An aircraft's fuel tank is filled through a hole in the skin of its back. Spilt fuel and rain must not run between skin and tank into the body.

- Datum: the centre of the filler on the tank's flat top, z square to it.
- The skin's inside is about 17 mm above the tank at the centre. It is arched, and about 5 mm lower at 40 mm to either side.
- The skin's hole is 63 mm across, and its centre is 0.8 mm ahead of the datum's axis. A 60 mm cap stands in it and is turned by hand. The neck under the cap is 52 mm across, and its rim is 10 mm above the tank.
- The tank is soft plastic, about 330 mm high from its cradles to the filler. It swells by up to 2% and shifts a little, so nothing rigid may join it to the skin. A ring of soft foam, 5 mm thick and to be squeezed to 3.6 mm, will lie on the tank.
- No load but the foam's push and a slipping nozzle.
- Jet fuel, rain and sun.
- 40 a year.

Fuel must meet a closed wall from the skin down to the tank. The well is a ring with a 63 mm bore, 1.5 mm clear of the cap all round. It leans with the tank, so at the skin its bore lies 0.8 mm behind the skin's hole, and the cap has only 0.7 mm left at the back of that hole. So the skin's designer is asked to cut the hole 0.8 mm further aft.

Its outside is 79 mm, so the wall is 8 mm thick. Strength doesn't ask for that: the width gives the glue under the skin a broad face and the rubber sleeve below a broad seat.

The lower face is flat and stops 10 mm above the tank. At 3.6 mm it would squeeze the 5 mm foam by 28%, but that is too little for a swollen tank: 2% of 330 mm is 6.6 mm, 3 mm more than such a gap, so the tank would press the ring hard against the skin. Thicker foam doesn't cure that: 12 mm of it in a gap of 10 mm would be squeezed to 3.4 mm, by 72%, and closed-cell foam pushes hard beyond about half. So the foam ring's designer is asked for a slack sleeve in its place: a flat ring of 1 mm nitrile-PVC rubber, 79 mm across with a 36 mm hole. Plain nitrile would crack in the open air where it is stretched. The sleeve is glued to the lower face all round, and its other edge is stretched over the neck, through the skin's hole, and grips the neck's foot. Its free 13.5 mm shrink to about 12 mm in the stretch, and the way to the foot, 9 mm down and 5.5 mm across, takes about 10.5 mm. At full swell 2.4 mm are still free between the rubber under the ring and the tank. The well must not be fitted without the sleeve: the 5 mm foam would end 5 mm below the ring, and spilt fuel would run through that gap into the body.

The upper face follows the arched skin, less 0.1 mm for glue, so the ring is about 6 mm high at its front, 8 mm at its back, and only about 2 mm at the outer edge of its sides. A turned ring would need that face carved afterwards. Printed PA12 has it at once, and it stands jet fuel.

Nothing drains the well. Rain can stand about 6 mm over the neck's rim, and would run into the tank when the cap is opened. A drain through the ring would lie higher than the rim, and under the ring a swollen tank leaves no room for a hose. So a waterproof cover lies over the filler while the aircraft is parked in the rain, and any water is sucked out before the cap is turned, by a syringe with a soft 1.2 mm tube that passes the 1.5 mm gap beside the cap. A label beside the filler says so, for whoever forgets it lets water into the fuel. Spilt fuel is wiped out before the cap goes back on.

The model, in CadQuery, is of the ring alone:

```python
"""Filler well. Bonded under the skin round the cap, it keeps spilt fuel and rain out of the body.

It is built in the frame of the aircraft's body, with y aft and z up. The filler's centre on the tank is at (0, 386, 280.5), and the well's axis leans 2.8 degrees aft.
"""

import math
import cadquery as cq

AFT = cq.Vector(0, 1, 0)


def spread(a, b, steps):
    return [a + (b - a) * k / steps for k in range(steps + 1)]


BOND = 0.1
NOSE_TIP_Y, NOSE_Y, FIREWALL_Y, ROOT_X, JOINT_X = -1180, -1093, 770, 335, 1070
CHINE = [(NOSE_Y, 117), (-1000, 148), (-880, 181), (-720, 219), (-570, 252), (-420, 281), (-260, 304), (-110, 321), (-33, ROOT_X), (20, 358), (60, 388)]  # y, half width
HULL = [  # y, half width, height above and depth below the parting
    (NOSE_Y, 117, 74, 69), (-1000, 148, 103, 85), (-880, 181, 138, 98), (-720, 219, 181, 109), (-570, 252, 214, 113),
    (-420, 281, 241, 114), (-260, 304, 264, 111), (-110, 316, 280, 106), (80, 300, 294, 95), (250, 256, 299, 83),
    (420, 197, 296, 68), (600, 134, 282, 51), (FIREWALL_Y, 82, 265, 34), (900, 66, 256, 22), (1040, 64, 250, 14)]
CENTRE_WING = [  # x, leading edge, trailing edge, height above and depth below the parting
    (0, None, 900, 24, 10), (130, None, 897, 34, 16), (240, None, 936, 50, 23), (ROOT_X, -33, 1018, 58, 26),
    (367, 33, 1046, 59, 27), (420, 84, 1068, 59, 27), (490, 116, 1028, 59, 27), (580, 132, 936, 58, 26),
    (700, 134, 830, 57, 25), (820, 119, 744, 56, 24), (945, 84, 666, 55, 23), (JOINT_X, 32, 596, 54, 22)]
BLEND = 0.3  # how far the back flows into the wing
STERN_Y, STERN_WEDGE = 300, 0.19  # the wing root keeps its depth toward the firewall
HULL_ZONE = (250, 490, 4)  # from, to, steps
FILLER_Y, FILLER_D = 386, 62
WELL_GAP = 10  # between tank and well: the tank swells by up to 6.6, and a slack rubber sleeve closes the gap

MAIN_YS, MAIN_TOP_ZS = (345, 613), (257.5, 244.5)  # the centres of the main tank's top corners
MAIN_RADIUS = 25
FILLER_SEAL = (FILLER_D + 1, FILLER_D + 17)


def last_below(values, t):
    """The index of the last of the rising values that is not above t."""
    return sum(value <= t for value in values) - 1


def curve(rows, t, k):
    """Column k of a table at t in its first column, on a smooth curve through the rows."""
    ts = [row[0] for row in rows]
    i, t = min(max(last_below(ts, t), 0), len(rows) - 2), min(max(t, ts[0]), ts[-1])

    def rate(j):
        return (rows[j + 1][k] - rows[j][k]) / (ts[j + 1] - ts[j])

    def slope(j):
        if j in (0, len(rows) - 1):
            return rate(min(j, len(rows) - 2))
        before, after = ts[j] - ts[j - 1], ts[j + 1] - ts[j]
        return (rate(j - 1) * after + rate(j) * before) / (before + after)

    h = ts[i + 1] - ts[i]
    u = (t - ts[i]) / h
    return (1 + 2 * u) * (1 - u) ** 2 * rows[i][k] + u * (1 - u) ** 2 * h * slope(i) + u * u * (3 - 2 * u) * rows[i + 1][k] + u * u * (u - 1) * h * slope(i + 1)


def spline(points):
    return cq.Edge.makeSpline(points, parameters=list(range(len(points))))


def foil(u):
    """The NACA four-digit thickness, 1 at its deepest."""
    return 10 * (0.2969 * math.sqrt(u) - 0.126 * u - 0.3516 * u ** 2 + 0.2843 * u ** 3 - 0.1036 * u ** 4)


def height(x, y, lead):
    """How far the skin stands from the parting: the hull's arch and the wing's section, blended."""
    trailing = curve(CENTRE_WING, x, 2)
    wing = curve(CENTRE_WING, x, 3) * foil((y - lead) / (trailing - lead))
    wing += STERN_WEDGE * (trailing - y) * (max(1 - (x / ROOT_X) ** 2, 0) * min(max(y - STERN_Y, 0) / (FIREWALL_Y - STERN_Y), 1)) ** 2
    arch_left = 1 - (x / curve(HULL, y, 1)) ** 2
    blend = BLEND * (wing / 50) ** 2 * (1 - x / JOINT_X) * (1 + max(y - STERN_Y, 0) / 110 * max(1 - x / ROOT_X, 0) ** 2)
    return math.sqrt(wing ** 2 + curve(HULL, y, 2) ** 2 * (arch_left + math.hypot(arch_left, blend)) / 2)


LEADING = [(0, NOSE_TIP_Y), *((curve(CHINE, y, 1), y) for y in spread(CHINE[0][0], CHINE[-1][0], 115))]


def arch(y):
    """The hull's section at y, in points evenly spaced along it."""
    half = CHINE[-1][1]
    xs = [half * math.sin(a) for a in spread(0, math.pi / 2, 200)]
    fine = [cq.Vector(x, y, height(x, y, curve(LEADING, x, 1))) for x in xs]
    run = [0]
    for a, b in zip(fine, fine[1:]):
        run.append(run[-1] + (b - a).Length)
    points = []
    for s in spread(0, run[-1], 20)[:-1]:
        i = last_below(run, s)
        points.append(fine[i] + (fine[i + 1] - fine[i]) * ((s - run[i]) / (run[i + 1] - run[i])))
    points.append(fine[-1])
    return [cq.Vector(-p.x, p.y, p.z) for p in points[:0:-1]] + points


def stood_off(line, neighbour, wall):
    """A section moved outward in its own plane, so that the skin is `wall` thick."""
    points = []
    for k, point in enumerate(line):
        along = line[min(k + 1, len(line) - 1)] - line[max(k - 1, 0)]
        flat = along.cross(AFT).normalized()
        step = neighbour[k] - point
        points.append(point + flat * (wall * math.hypot(1, step.dot(flat) / step.dot(AFT))))
    return points


def hull_shell(inner, outer):
    sections = []
    for y in spread(*HULL_ZONE):
        line, neighbour = arch(y), arch(y - 1)
        a, b = stood_off(line, neighbour, inner), stood_off(line, neighbour, outer)
        sections.append(cq.Wire.assembleEdges([
            spline(a), cq.Edge.makeLine(a[-1], b[-1]), spline(b), cq.Edge.makeLine(a[0], b[0])]))
    return cq.Solid.makeLoft(sections)


def tank_top(y):
    """A place on the main tank's flat top."""
    first, last = (cq.Vector(0, end, z) for end, z in zip(MAIN_YS, MAIN_TOP_ZS))
    run = last - first
    normal = cq.Vector(0, -run.z, run.y).normalized()
    at = first + run * ((y - first.y - normal.y * MAIN_RADIUS) / run.y) + normal * MAIN_RADIUS
    return cq.Plane(origin=at, xDir=run, normal=normal)


result = (
    cq.Workplane(tank_top(FILLER_Y))
    .workplane(offset=WELL_GAP)
    .circle(FILLER_SEAL[1] / 2)
    .circle(FILLER_SEAL[0] / 2)
    .extrude(12)
    .cut(cq.Workplane(obj=hull_shell(-BOND, 14)))
)
```
